Fourteen a year of a small sleeve that sits between a force-setting knob and its pressing pad.

Measure down from the top of the bar that holds the pads. The knob's 10 mm collar rests there, and its M4 screw runs down 50 mm. The bar is 12 mm thick, with a 6.4 mm hole. The pad's top is at 41 mm and can be drawn up to 37 mm by turning the knob.

The sleeve must turn and rise with the knob, and be locked to it once, from below, before the pad is fitted. It seats a spring, 10 mm outside and 8 inside, whose lower end is at 33 mm. After the knob has risen 8 mm, the sleeve must stop it against the bar's underside. Spring force reaches 13.5 N. Two 4 mm pins, 17 mm apart, pass on either side.

Three jobs in line call for a stepped turned part. It is cut from 10 mm hexagon bar in stainless 303, bored and parted off, and then tapped from the hexagon's end.

The neck is 6 mm, which runs in the 6.4 mm hole, and its top meets the knob's collar. The sleeve is 37 mm long, so it ends where the raised pad does. From 20 mm down it is 7.6 mm thick. That shoulder is 8 mm under the bar and ends the rise; the same length centres the spring's 8 mm bore.

The last 4 mm stay hexagonal. They seat the spring at 33 mm and take a socket from below. Across its corners the hexagon is 11.5 mm, and passes between the pins, which leave 13.

Only the lowest 10 mm are threaded M4; above, the bore is 4.2 mm. Jammed against the collar, the sleeve stretches the screw and holds. At 1 kN the neck's 14.4 mm² sees 70 MPa.

The part in build123d (millimetres):

```python
"""Lock sleeve. Seats the spring, and its shoulder ends the float. A socket from below jams it under the knob, once, before the pad goes on.

Here z = 0 is the hexagon's lower end, 37 mm below the top of the bar, and z points up."""

from build123d import *

STANDING = (Align.CENTER, Align.CENTER, Align.MIN)
UPPER_Z = 225
PILLAR_L = 80
PAD_BAR = (600, 40, 12)
PAD_BAR_TOP = UPPER_Z - PILLAR_L
PAD_BAR_Z = PAD_BAR_TOP - PAD_BAR[2]
PAD_Z = 85
FLOAT = 8
PAD_RAISE = 4
PAD = (20, 26, 14)
NOSE_H = 5
PAD_TOP = PAD_Z + NOSE_H + PAD[2]
SLEEVE_AF = 10
SLEEVE_SEAT = 4
SLEEVE_D = 7.6
SLEEVE_NECK = 6
SLEEVE_THREAD = 10
SLEEVE_BORE = 4.2
SLEEVE_Z = PAD_TOP + PAD_RAISE
SLEEVE_L, SLEEVE_SHOULDER = PAD_BAR_TOP - SLEEVE_Z, PAD_BAR_Z - FLOAT - SLEEVE_Z


def hexagon(flats, z, height, mode=Mode.ADD):
    with BuildSketch(Plane.XY.offset(z)) as outline:
        RegularPolygon(flats / 2, 6, major_radius=False)
    extrude(outline.sketch, amount=height, mode=mode)


with BuildPart() as sleeve:
    hexagon(SLEEVE_AF, 0, SLEEVE_SEAT)
    Cylinder(SLEEVE_D / 2, SLEEVE_SHOULDER, align=STANDING)
    Cylinder(SLEEVE_NECK / 2, SLEEVE_L, align=STANDING)
    with Locations((0, 0, SLEEVE_L)):
        CounterBoreHole(4 / 2, SLEEVE_BORE / 2, SLEEVE_L - SLEEVE_THREAD)

result = sleeve.part
```
